- Rotating track for the adjustable drag brake of a hose reel.
- Datum: the outer face of the axle's bearing, whose inner ring is 33.7 mm across.
- Axle: 24.98 mm steel journal, running on past the brake. The part must slide off its free end for service.
- Brake collar: nylon, 40 mm bore when relaxed, 12 mm wide, centred 15.7 mm from the datum. The frame keeps it from turning and from coming nearer than 8.7 mm to the datum, but it must not creep off the free end.
- The next part on the axle begins 35 mm from the datum.
- Torque: 5 N m either way.
- Runs dry, but rain and spray reach it; rust would tear the nylon.
- 2,000 a year.

Rust rules out plain steel, and plating would wear through under the collar, so the drum is turned from stainless 303.

The track is 39.98 mm across, a free fit in the relaxed collar. A lip at the outer end, 43 mm across and 1.5 mm wide, stands 0.4 mm from the collar and keeps it on. That makes the drum 23.6 mm long, well short of the next part.

Two M6 set screws hold it on the axle, so it comes off without a press. At 5 N m they resist 400 N at the journal's surface. They sit 5 mm from the bearing and 90 degrees apart, so they push the drum firmly to one side of the journal. Their holes end 8 mm from the bearing and the collar stays beyond 8.5 mm, so nylon never crosses a hole.

Track and bore are cut in one chucking; any run-out between them would be felt as pulsing drag. The screw holes are then drilled and tapped in a jig.

The part in CadQuery (millimetres):

```python
"""Brake drum. A dry, stainless track for the collar; it stands against the bearing at z = 0, and its lip keeps the collar on."""

import cadquery as cq

BLOCK_X = 186
INSERT_SHORT = 14.3
GRUB_D = 6
BRAKE_X, BRAKE_D, BRAKE_BORE, BRAKE_LIP, BRAKE_SCREW_Z = 216, 39.98, 25, (43, 1.5), 5
COLLAR_W = 12
COLLAR_PLAY = 0.4
BRAKE_L = BRAKE_X + COLLAR_W / 2 + COLLAR_PLAY + BRAKE_LIP[1] - BLOCK_X - INSERT_SHORT
BRAKE_SCREWS = (45, 135)


def turned(*outline):
    """Revolves (diameter, z) corners about z."""
    return (
        cq.Workplane("XZ")
        .polyline([(d / 2, z) for d, z in outline])
        .close()
        .revolve(360, (0, 0, 0), (0, 1, 0))
    )


lip_d, lip_w = BRAKE_LIP
drum = turned((BRAKE_BORE, 0.5), (BRAKE_BORE + 1, 0), (BRAKE_D - 1, 0), (BRAKE_D, 0.5), (BRAKE_D, BRAKE_L - lip_w),
              (lip_d, BRAKE_L - lip_w), (lip_d, BRAKE_L - 0.5), (lip_d - 1, BRAKE_L), (BRAKE_BORE, BRAKE_L))
screw = cq.Workplane("YZ", origin=(0, 0, BRAKE_SCREW_Z)).circle(GRUB_D / 2).extrude(BRAKE_D)
for turn in BRAKE_SCREWS:
    drum = drum.cut(screw.rotate((0, 0, 0), (0, 0, 1), turn))

result = drum
```
